- A floor under the packed parachute in a drone's rear fuselage.
- It spans 313.5 mm between two plywood bulkheads, each 6 mm thick and each with a slot 60.2 × 4.3 mm for it.
- Parachute: 200 × 78 mm underneath, 0.66 kg, in the middle of the bay. A spring wedges it between this floor and the hatch above.
- Room: the fuselage is about 133 mm wide inside at the front bulkhead and about 108 at the rear one. Cables run along both sides of the parachute, above this floor.
- Load: a hard landing may press the parachute down at 9 g, about 60 N.
- It sits just behind the wing, so weight counts.
- 40 a year.

This is a lightly loaded shelf behind the wing, so it should be light and bond well to plywood. I make it of 4 mm plywood, laser-cut.

A 60 mm tab at each end goes into the bulkhead's slot. The tabs set the height and carry the load on wood, so the glue only keeps them in. Between the bulkheads the tray tapers from 120 to 92 mm, which follows the fuselage and stays clear of its sides. The cables pass above the tray, beside the parachute.

Four windows of 62 × 52 mm with 12 mm corners take out weight. The 14 mm bars between them are close enough to hold up a soft pack. Beside the windows next to mid-length, about 54 mm of width remains: 60 N spread over 200 mm gives 3.2 N·m, and 3,200 / 145 mm³ = 22 MPa, within what plywood bears along its grain. So the face grain must run fore and aft: across it, plywood this thin is far weaker and could break.

CAD program (CadQuery, mm):

```python
"""Parachute tray. x runs aft from the drone's nose, so the bay behind the front bulkhead starts at x = 800; the underside is z = 0."""

import cadquery as cq

GLUE = 0.18  # bond line
CHUTE_X = 800
BOOM_X = 1122
BULKHEAD_T = 6
TRAY_T = 4
TAB_L = 30
LAUNCH_T = 5


def steps(a, b, count):
    return [a + (b - a) * k / count for k in range(count + 1)]


JOINT_X = BOOM_X - LAUNCH_T / 2 - BULKHEAD_T

x0, x1 = CHUTE_X + GLUE / 2, JOINT_X - GLUE / 2
half = [(CHUTE_X - BULKHEAD_T, TAB_L), (x0, TAB_L), (x0, 60), (x1, 46), (x1, TAB_L), (JOINT_X + BULKHEAD_T - 0.5, TAB_L)]

windows = (
    cq.Workplane("XY")
    .pushPoints([(x + 62 / 2, 0) for x in steps(812, 1040, 3)])
    .rect(62, 52)
    .extrude(TRAY_T)
    .edges("|Z")
    .fillet(12)
)

tray = (
    cq.Workplane("XY")
    .polyline(half + [(x, -y) for x, y in half[::-1]])
    .close()
    .extrude(TRAY_T)
    .cut(windows)
)

result = tray
```
